To vent a vacuum pump by hand, the user loosens a screw whose core is this part; air must then take at least 1 minute to fill a 10-litre chamber, and tightening must seal it again. The port is G 1/8 in a wall 12.5 mm thick, with internal parts right behind it, and its outer face is an 18 mm spot face with a recess 14 mm across and 1.5 mm deep for an O-ring of 2 mm cord. A plastic knob 24 mm across is moulded on from 4 to 14 mm outside that face; yearly need is 1,500.

One small hole does the throttling, so the filling time hardly depends on how far the user turns the knob, as long as the thread holds. Nothing stops the screw from coming out, after (10 - 1.5)/0.907 or about nine turns, and a port open right through would then fill the chamber within seconds. The housing's designer is therefore asked to close the port's inner end with a flat floor 1 mm thick, 11.5 mm from the outer face, and to drill one 0.8 mm hole through its middle, where a ring channel lies behind the wall. That hole alone makes the filling last 100 s, even with the screw out. The port's thread must then be milled, as a tap has no room to run out. The stem keeps its own throttle and so suits a port without the floor too, but there nothing else holds the air back once the screw is out. The pump's manual must allow three turns at most, and forbid taking the screw out under vacuum. The stem is turned from 303, which cuts cleanly for the thread and the fine cross hole.

- **Throttle:** a 0.8 mm hole has 0.5 mm² of area. At about 0.2 l/s per mm² it passes 0.1 l/s, so 10 litres take 100 s, less what leaks past the thread; the hole in the port's floor holds that leak back too. A 1.1 mm hole would take only 53 s.
- **Air path:** the hole opens into an 8 mm neck under the head and leads to a 3 mm bore that runs out at the tip. Air reaches it once the head lifts off the seal. The 0.5 mm squeeze is released in 0.5/0.907 = 0.55 of a turn.
- **Head:** 17 mm covers the 14 mm recess and still fits the 18 mm spot face. It stops on metal, which limits the squeeze to 25%. On a plain side the knob could slip round or pull off, so two slots 4 mm wide and 1.5 mm deep are milled across opposite sides, from 5.5 to 9.5 mm outside the face. The plastic fills them: their flat floors, 9.6 mm long, keep it from turning, and their walls from pulling off. A hard twist of 2 N m presses the floors' ends with 2,000/(2 x 4 x 4.8²/3) or about 33 MPa, a third of what glass-filled nylon bears when moist.
- **Screw:** 10 mm long, it ends 2.5 mm short of the parts behind the wall, and 1.5 mm short of the floor asked for in the port.

The model, in FreeCAD:

```python
"""Vent stem."""

import FreeCAD as App
import Part
from FreeCAD import Vector

EDGE = 0.5  # usual chamfer
G18 = 9.73
STEM_D, STEM_L, STEM_SCREW_L, STEM_NECK = 17, 11, 10, (8, G18, -4, 4)  # thread, neck and head
AIR_D, AIR_L, AIR_CROSS_D, AIR_Z = 3, 9, 0.8, -2.2  # one fine hole throttles the air once the shoulder lifts off the seal
SLOT_W, SLOT_DEPTH, SLOT_Z = 4, 1.5, 5.5  # two slots across the head's sides hold the moulded knob


def turned(outline):
    """The solid of revolution of a closed outline of (radius, z) corners."""
    points = [Vector(r, 0, z) for r, z in outline]
    section = Part.Face(Part.makePolygon(points + points[:1]))
    return section.revolve(Vector(0, 0, 0), Vector(0, 0, 1), 360)


root, mouth, neck_z, neck_width = STEM_NECK
stem = turned([
    (0, -STEM_SCREW_L),
    (G18 / 2 - 0.7, -STEM_SCREW_L),
    (G18 / 2, -STEM_SCREW_L + 0.7),
    (mouth / 2, neck_z),
    (root / 2, neck_z),
    (root / 2, neck_z + neck_width),
    (STEM_D / 2 - 0.3, 0),
    (STEM_D / 2, 0.3),
    (STEM_D / 2, STEM_L - EDGE),
    (STEM_D / 2 - EDGE, STEM_L),
    (0, STEM_L),
])

air = Part.makeCylinder(AIR_D / 2, AIR_L, Vector(0, 0, -STEM_SCREW_L))
air_cross = Part.makeCylinder(AIR_CROSS_D / 2, root / 2, Vector(root / 2, 0, AIR_Z), Vector(-1, 0, 0))
stem = stem.cut(air).cut(air_cross)
for y in (STEM_D / 2 - SLOT_DEPTH, SLOT_DEPTH - 3 * STEM_D / 2):
    stem = stem.cut(Part.makeBox(STEM_D, STEM_D, SLOT_W, Vector(-STEM_D / 2, y, SLOT_Z)))

result = stem
Part.show(result)
```
